This is the top half of the hub of an eight-rotor camera drone: a matching plate 10 mm below it holds M3 threads at radii 44 and 71 mm on each of eight arm lines, 45° apart, and the 10 mm square arms lie between the two from radius 36 outward. Measured from the same centre, a stack of circuit boards stands on M3 points on a 45 mm square whose sides are square to the first arm, four battery wires 6.5 mm thick come up 9.6 mm from the axis, and motor leads rise outside radius 78. In a hard landing four of the arms each bring 25.5 N m of bending, in air up to 40 °C, and we need 500 a year.

The plate works as one skin of a sandwich. With two 2 mm plates their middles are 12 mm apart, so 25.5 N m becomes 2.1 kN in the plane of each. Two M3 bolts then bear on 2 x 3 x 2 = 12 mm², which is 177 MPa. Phenolic laminate tears at 80 to 135 MPa. G10 glass-epoxy stands about 300, and it routs from flat sheet without a tool of its own.

The outline is a 154 mm disc. That leaves 4.4 mm of laminate outside the outer bolt holes and stays 1 mm inside the motor leads. All sixteen bolt holes and the four for the board stack are 3.2 mm, so one cutter does them. The 44 mm centre hole gives the battery wires room to bend, and still leaves 8 mm of laminate to the stack's holes. Four 24 mm windows between the arm lines take off about 7 g and keep 9 mm from every bolt hole and from the rim.

The model, in CadQuery:

```python
"""Upper hub plate."""

import math
import cadquery as cq

M3_CLEAR = 3.2
ARMS = 8
ARM_STEP = 360 / ARMS
ARM_BOLT_R = (44, 71)  # outside the stack of boards, so that a key reaches them
PLATE_T = 2
HUB_R, HUB_BORE, HUB_WINDOW, HUB_WINDOW_R = 77, 44, 24, 56
STACK_PITCH = 45


def polar(r, angle):
    return r * math.cos(math.radians(angle)), r * math.sin(math.radians(angle))


ARM_ANGLES = [k * ARM_STEP for k in range(ARMS)]
HUB_BOLTS = [polar(r, a) for a in ARM_ANGLES for r in ARM_BOLT_R]
STACK = [(i * STACK_PITCH / 2, j * STACK_PITCH / 2) for i in (-1, 1) for j in (-1, 1)]


def hub_disc(*holes):
    """Each of the holes is a diameter and its places."""
    plate = (
        cq.Workplane("XY")
        .circle(HUB_R)
        .circle(HUB_BORE / 2)
        .polarArray(HUB_WINDOW_R, -ARM_STEP / 2, 360, ARMS // 2)
        .circle(HUB_WINDOW / 2)
        .extrude(PLATE_T)
    )
    for d, places in holes:
        plate = plate.faces(">Z").workplane(origin=(0, 0, 0)).pushPoints(places).hole(d)
    return plate


result = hub_disc((M3_CLEAR, HUB_BOLTS + STACK))
```
